- Two jobs on the slide of a roughness tester: clamp the detector's leaf spring, and run under a guide shaft so that the slide cannot roll.
- Datum: front edge of the slide's mounting face, on the drive's centre line; x along the travel, y toward the shaft, z up from that face.
- Mounting face: looks down; x = 0 to 8, y = -3.6 to 3.6. M1.6 threads at (2, 1.6) and (6, -1.1).
- Leaf spring: 0.15 mm thick, covers that face and lies between it and this part. Its edge is aligned by a shoulder at y = -3.6, 0.4 mm high, which this part may not touch.
- Shaft: hardened steel, 2.97 mm, axis at y = 7.3, underside at z = -0.135.
- The case's side wall is at y = 10.1.
- Load: up to 5 N from the shaft, over 21 mm of travel at 1 mm/s, with grease for life.
- Quantity: 10,000 a year.

The plate must press a thin leaf flat and also be a bearing. Phosphor bronze does both: it is stiff enough to clamp, and runs well on greased, hardened steel.

With the 0.15 mm leaf above it, the plate's upper face lies at z = -0.15, only 0.015 mm under the shaft. So one flat face can clamp and run, and the part is simply pierced and blanked, then polished where it runs.

It is 8 mm long, like the mounting face, and 12.6 mm wide. One edge stops 0.3 mm short of the shoulder, so that the leaf alone is aligned there. The other reaches 2 mm past the shaft's axis and stays 0.8 mm from the case.

A gap of 0.1 mm would be too little: in 1.8 mm holes the M1.6 screws let the plate shift by 0.1 mm, or turn until an end of that edge has moved 0.14 mm, so it could touch the shoulder. Of 0.3 mm, about 0.15 mm is left.

The shaft presses the plate down, away from the mounting face, so only the screws hold it; the nearer one is 5.7 mm from the shaft's axis. At 5 N that is 28.5 N·mm. Beside that screw's hole 6.2 mm of width remain; with 1 mm of thickness the stress is 28 MPa and the plate bends about 4 µm, so it guides without springing.

Two 1.8 mm holes take the M1.6 screws. The corners are rounded to 0.6 mm.

The part in CadQuery (millimetres):

```python
"""Support plate. It clamps the leaf spring, and is the greased bronze shoe that runs under the guide shaft.

x = 74 here is the brief's x = 0; z = 0 is the plate's underside, 1.15 mm below the mounting face.
"""

import cadquery as cq

GAP = 0.3  # between the plate's edge and the slide's shoulder; the screws' play takes up to half of it
SLIDE_X = (12, 82)
MOUNT_X = 74
MOUNT_HALF = 3.6
MOUNT_REACH = 9.3
BOLT_HOLE = 1.8
LOWER_BOLTS = [(76, 1.6), (80, -1.1)]
SUPPORT_T = 1
BLANK_R = 0.6

plate = (
    cq.Workplane("XY", origin=(MOUNT_X, GAP - MOUNT_HALF, 0))
    .rect(SLIDE_X[1] - MOUNT_X, MOUNT_REACH + MOUNT_HALF - GAP, centered=False)
    .extrude(SUPPORT_T)
    .edges("|Z")
    .fillet(BLANK_R)
)
bolts = cq.Workplane("XY").pushPoints(LOWER_BOLTS).circle(BOLT_HOLE / 2).extrude(SUPPORT_T)

result = plate.cut(bolts)
```
